A servo motor stands on a plate above a bearing block, and four posts hold the two apart. The gap is 22 mm, which leaves the coupling's set screw open to a key.

The posts stand on a rectangle of 50 x 30 mm round the motor's axis. At each position, block and plate have facing seats, 6 mm in diameter and 2.5 deep. An M3 screw goes down through plate and post into the block and is tightened to 1 N m. There are no other dowels, so the posts alone must bring the motor in line with the screw below.

Motor torque peaks at 0.95 N m. A 19 mm coupling turns in the middle. The yearly need is 800 posts.

Locating is the harder task, so each end has a spigot of 5.97 mm for the 6 mm seats. The spigots are 2 long in seats 2.5 deep. The post therefore bears on its shoulders, and the 22 mm between them sets the gap. All diameters are turned on one axis from 6061 bar, with a 3.4 mm bore for the screw.

The outside is 8 mm. That leaves a shoulder of about 22 mm² round each spigot. An M3 at 1 N m pulls some 1,700 N, which makes 77 MPa there, safe for 6061-T6.

Torque hardly matters. The posts stand 29 mm from the axis, so each takes 0.95 / (4 x 0.029) = 8 N sideways.

Both ends are alike, so a post can't be fitted upside down, and small chamfers help the spigots into their seats.

The model, in build123d:

```python
"""Motor post."""

from build123d import *

CLEAR = {3: 3.4, 4: 4.5, 5: 5.5, 6: 6.6, 8: 9}
EDGE = 0.3
MOTOR_POST = (8, 22)
SPIGOT_D = 6
SPIGOT_L = 2
SPIGOT_PLAY = 0.03


def turned(*profile):
    """A round piece from its (radius, z) outline."""
    with BuildPart() as piece:
        with BuildSketch(Plane.XZ):
            Polygon(*profile, align=None)
        revolve(axis=Axis.Z)
    return piece.part


(d, length), bore, spigot = MOTOR_POST, CLEAR[3] / 2, (SPIGOT_D - SPIGOT_PLAY) / 2
end = [(bore, -SPIGOT_L), (spigot - EDGE, -SPIGOT_L), (spigot, EDGE - SPIGOT_L), (spigot, 0), (d / 2, 0)]

result = turned(*end, *[(r, length - z) for r, z in end[::-1]])
```
